A rover's control box is lined against the cold, and this piece insulates the inside of its front wall. Take the wall's middle, 60 mm above the box's underside, as datum, seen from outside. The linings of the side walls leave 406 mm between them. The box is 120 mm high, of 2 mm sheet with small inside bends at floor and rim.

A cable gland sits 18 mm above the datum; its nut inside is 23 mm over the corners and needs a spanner. A fan blows in through a 56 mm opening, 145 mm to the right at the datum's height. Four M4 screws, at the corners of a 50 mm square about its centre, are driven from inside, with heads 7.6 mm wide. Air outside is at -35 °C. Two are needed a year.

The piece has to insulate, weigh little and leave the gland and the fan free. I take closed-cell foam, 10 mm thick, which takes up no meltwater, and glue it to the wall.

It is 402 mm long, which leaves 2 mm to the lining at each end. It is 112 mm high, so it stops 4 mm short of the box's underside and rim and lies flat without riding up on the bends.

A 30 mm hole leaves room round the gland's nut. At the fan a square opening of 62 mm clears both the air hole and the four screw heads, which reach 29 mm from its centre lines, and 25 mm of foam remains beside, above and below it. The outline and both openings are laser-cut in one pass, with no tool to pay for.

The part in OpenSCAD (millimetres):

```openscad
// Control front foam.

$fn = 96;

SHEET = 2;
FOAM = 10;
COWL = 70;
CONTROL_AIR = [145, 60];
CONTROL_BOX = [290, 430, 120];
CONTROL_GLAND_Z = 78;
CONTROL_MAT = [CONTROL_BOX[0] - 4 * SHEET, CONTROL_BOX[1] - 4 * SHEET];

length = CONTROL_MAT[1] - 2 * FOAM;
middle = CONTROL_BOX[2] / 2;
eps = 0.01;

module rounded(length, width, radius) {
    offset(r = radius)
        square([length - 2 * radius, width - 2 * radius], center = true);
}

module drill(point, d, depth) {
    translate([point[0], point[1], -eps])
        cylinder(d = d, h = depth + 2 * eps);
}

difference() {
    linear_extrude(FOAM)
        rounded(length, CONTROL_BOX[2] - 4 * SHEET, 2);

    drill([0, CONTROL_GLAND_Z - middle], 30, FOAM);

    translate([CONTROL_AIR[0], CONTROL_AIR[1] - middle, -eps])
        linear_extrude(FOAM + 2 * eps)
            rounded(COWL - 8, COWL - 8, 4);
}
```
